- Plain bearing between a pool robot's front wheel and the fixed stub that carries it. The bush must stay still while the wheel turns.
- Datum: wheel axis, z = 0 at the guard plate's outer face, z outboard, in mm.
- Stub: 28.95 diameter at z = 0, tapering 0.6 degrees a side; two opposite slots, 4.05 wide at z = 0 and widening 0.6 degrees a side to 4.6 at its outer end, where they are open.
- Wheel hub: from z = 2.5 to 26.5; bore 34.3 at its inboard end, tapering 0.6 degrees a side; hub 40 across.
- A keeper disc closes the stub at z = 26.8. Its own two lugs take up the stub's slots from z = 23.8 outward.
- Load: up to 290 N radial when the drive jams, from track and gear together; 30 rpm, both ways.
- Lubricated only by pool water, with some sand.
- 120,000 a year.

HDPE slides well in water, doesn't swell and stands chlorine. The load is mild: 290 N over 34 x 24 mm is 0.36 MPa, at 53 mm/s.

The outside is 34 mm and tapers with the hub's bore, so the play stays 0.3 mm on the diameter along the whole length. The bore follows the stub in the same way, which leaves a wall of about 2.4 mm. These tapers are also the mould's draft.

Two lugs, 3.8 mm wide at their outer ends and 3.3 mm at the flange, run 23.5 mm along the bore and lie in the stub's slots. They stop the bush from turning, so wear stays on the cheap-to-change bush and off the stub. A 40 mm flange, 2.2 mm thick, takes the wheel's inward thrust and leaves the hub 0.3 mm free at each end. The outer end is chamfered to lead the wheel on.

The model, in FreeCAD:

```python
"""Wheel bush. ."""

import math

import FreeCAD as App
import Part
from FreeCAD import Vector

WALL = 2.5
FINE = 0.6  # draft of ribs, bores and deep walls
PLAY = 0.3  # on the diameter of bearings that run in pool water
WHEEL_Y = 168
HUB_D, HUB_LONG = 40, 24
BUSH_D = 34
BUSH_KEY = 23.5
STUB_D = 29
KEY_W = 4
GUARD_Y = 163


def slope(angle):
    return math.tan(math.radians(angle))


def rect(x0, x1, y0, y1, z):
    return Part.makePolygon([Vector(x0, y0, z), Vector(x1, y0, z), Vector(x1, y1, z), Vector(x0, y1, z), Vector(x0, y0, z)])


def taper(length, draft=FINE):
    return length * slope(draft)


STUB_END = WHEEL_Y + HUB_LONG + PLAY
BUSH_Y = GUARD_Y + WALL


def stub_d(y):
    return STUB_D - 2 * taper(y - GUARD_Y)


def stub_keys(z0, z1, d):
    """Two lugs that lie in the slots of the chassis' stub."""
    x0, x1, y = d / 2 - 2.4, d / 2 + 0.8, KEY_W / 2 - 0.1
    inset = taper(abs(z1 - z0))
    key = Part.makeLoft([rect(x0, x1, -y, y, z0), rect(x0 + inset, x1 - inset, inset - y, y - inset, z1)], True, True)
    return [key, key.rotated(Vector(0, 0, 0), Vector(0, 0, 1), 180)]


long, flange, bore = STUB_END - BUSH_Y, WHEEL_Y - PLAY - BUSH_Y, (stub_d(BUSH_Y) + PLAY) / 2
waist = bore - taper(BUSH_KEY)
points = [(bore + 0.5, 0), (HUB_D / 2, 0), (HUB_D / 2, flange), (BUSH_D / 2, flange), (BUSH_D / 2 - taper(long - flange - 0.6), long - 0.6), (BUSH_D / 2 - 0.8, long),
          (waist + 0.05, long), (waist, BUSH_KEY), (bore, 0.5)]
profile = Part.Face(Part.makePolygon([Vector(x, 0, z) for x, z in points + points[:1]]))
bush = profile.revolve(Vector(0, 0, 0), Vector(0, 0, 1), 360)
bush = bush.multiFuse(stub_keys(BUSH_KEY, 0, 2 * bore)).removeSplitter()

result = bush
Part.show(result)
```
